Closes the back of a rack holding 13 wafer frames, while letting the operator see which slots are full. Measure from the middle of the plate's outer face, in mm.
- Side walls: inner faces 381.4 apart, ending 2 in front of the datum face. Clearance holes for countersunk M3 screws lie 28 in front of it, 55 above and below the middle.
- Frames: rear edges 2.9 in front of the datum face, at levels from 63.5 below to 58 above the middle.
- Cover: 2 thick sheet, 384 wide, its top 74 above the middle, its rear edge 4 in front of the datum face. Its rear corners are notched, 4 wide and 34 long, to clear the plate's side flanges.
- Above the cover the walls close in to 370 apart.
- The plate helps to keep the rack square.
- Washed in deionised water. 600 a year; press tools are out of budget.

With under 3 mm between frames and outer face, the plate has to be thin and get its stiffness from folds. It's 1 mm 304, laser-cut and folded on a brake, with one inside radius of 1 mm everywhere, then passivated.

Side flanges 35 mm long reach forward along the walls, 381.4 mm apart outside. Their 4.2 mm holes take clinch nuts, because 1 mm sheet holds barely two M3 threads. Screwed there on both sides, the plate braces the rack against leaning sideways.

Lips 10 mm long stiffen the top and bottom edges. The upper one passes 1 mm above the cover and overlaps its rear edge by 6 mm, closing the slit there. The lips are 354 mm wide, to pass between the walls, with 4 mm relief slots beside them so the corners fold cleanly. A window of 46 × 128 mm spans all thirteen levels.

The part in CadQuery (millimetres):

```python
"""Back plate. Lies on its back; origin in the middle of that face."""

import cadquery as cq

DEPTH = 386
SPAN = 370  # between the walls' seat faces
FLOOR = 5.7
CLINCH_HOLE = 4.2  # for M3 clinch nuts
SHEET_T, BEND_R = 1, 1
BACK_W, BACK_H = SPAN + 2 * FLOOR, 152
BACK_Y, BACK_Z = DEPTH + 2, 95
LIP_W, LIP_L = 354, 10
FLANGE_H, FLANGE_L = 146, 35  # side flanges
RELIEF_W, RELIEF_DEPTH = 4, 6
WINDOW_W, WINDOW_H, WINDOW_R = 46, 128, 5
BACK_SCREW_Y, BACK_SCREW_Z = 360, (BACK_Z - 55, BACK_Z + 55)
BACK_SCREWS = [(BACK_SCREW_Y, z) for z in BACK_SCREW_Z]


def channel(plane, width, leg, length):
    """Sheet bent to a U, outside sizes; its back lies on z = 0."""
    x, r = width / 2, BEND_R + SHEET_T
    return (
        cq.Workplane(plane)
        .moveTo(-x, leg)
        .lineTo(-x, r)
        .tangentArcPoint((r, -r))
        .lineTo(x - r, 0)
        .tangentArcPoint((r, r))
        .lineTo(x, leg)
        .lineTo(x - SHEET_T, leg)
        .lineTo(x - SHEET_T, r)
        .tangentArcPoint((-BEND_R, -BEND_R))
        .lineTo(-x + r, SHEET_T)
        .tangentArcPoint((-BEND_R, BEND_R))
        .lineTo(-x + SHEET_T, leg)
        .close()
        .extrude(length / 2, both=True)
    )


across = channel("XZ", BACK_W, FLANGE_L, FLANGE_H)
upright = channel("YZ", BACK_H, LIP_L, LIP_W)

window = cq.Workplane().rect(WINDOW_W, WINDOW_H).extrude(SHEET_T).edges("|Z").fillet(WINDOW_R)
reliefs = (
    cq.Workplane()
    .rarray(LIP_W + RELIEF_W, BACK_H, 2, 2)
    .slot2D(2 * RELIEF_DEPTH, RELIEF_W, 90)
    .extrude(SHEET_T)
)
clinch_holes = (
    cq.Workplane("YZ")
    .pushPoints([(z - BACK_Z, BACK_Y - y) for y, z in BACK_SCREWS])
    .circle(CLINCH_HOLE / 2)
    .extrude(BACK_W, both=True)
)

result = across.union(upright).cut(window).cut(reliefs).cut(clinch_holes)
```
